The granite table of our measuring machine rests on three steel balls, 20 mm in diameter. Design the seat that holds each ball on the iron base. The ball must be centred without play and return to the same place if the table is lifted.

The seat stands on a milled pad, 46 mm across, over a 16 mm through hole. The ball's centre must lie 9.6 mm above the pad, because the vee block above is cut for that height. The vee block's lower face is 14 mm above the pad; stay clear of it.

With the heaviest work over a front corner, one ball carries 4.2 kN. The load is static, and oil mist gets in. The hole's position is only as good as a drilled hole, so the seat has to be set in place at assembly. We need 600 a year.

A cone centres a ball by itself, so the seat is a 90° cone. The ball touches it on a circle of 20 / √2 = 14.1 mm, inside the 17 mm mouth.

The 4.2 kN presses on that circle with 4,200 / sin 45° / 44.4 mm = 134 N/mm, which gives a contact pressure of about 700 MPa. Mild steel would take a dent, so the seat is turned from bearing steel, hardened to 60 HRC, and its cone is ground afterwards. A 4 mm hole through the middle removes the cone's tip, where a grinding wheel couldn't finish.

The 36 mm flange spreads the load over some 820 mm² of iron, about 5 MPa. It is 4 mm thick, which puts the ball's centre at 9.6 mm. The spigot is 14 mm in the 16 mm hole, so that the seat can be shifted into place; epoxy then fills the 1 mm all round. With a 15 mm spigot, the 0.5 mm radius at its root would take up the whole gap at the pad's face, and a shifted seat would ride up on the hole's edge and tilt. At 14 mm, 0.5 mm stays free all round beside the radius. Blacking slows rust.

The model, in CadQuery:

```python
"""Ball seat. Its spigot is potted in the base with epoxy."""

import cadquery as cq

LEAD_IN = 0.5
SEAT_D = 36
SEAT_H = 4
SEAT_BORE = 16
SEAT_ROOT_R = 0.5
SEAT_SHIFT = 0.5  # free all round beside the root's radius, to set the seat in place
SEAT_MOUTH = 17
GRINDING_RELIEF = 3


r, s = SEAT_D / 2, SEAT_BORE / 2 - SEAT_ROOT_R - SEAT_SHIFT

# A half section (radius, z), turned about z.
part = (
    cq.Workplane("XZ")
    .moveTo(0, -10)
    .lineTo(s - LEAD_IN, -10)
    .lineTo(s, LEAD_IN - 10)
    .lineTo(s, -SEAT_ROOT_R)
    .tangentArcPoint((SEAT_ROOT_R, SEAT_ROOT_R))
    .lineTo(r, 0)
    .lineTo(r, SEAT_H - LEAD_IN)
    .lineTo(r - LEAD_IN, SEAT_H)
    .lineTo(SEAT_MOUTH / 2, SEAT_H)
    .lineTo(0, SEAT_H - SEAT_MOUTH / 2)
    .close()
    .revolve(360, (0, 0, 0), (0, 1, 0))
)
part = part.faces("<Z").workplane(origin=(0, 0, -10)).hole(GRINDING_RELIEF + 1)

result = part
```
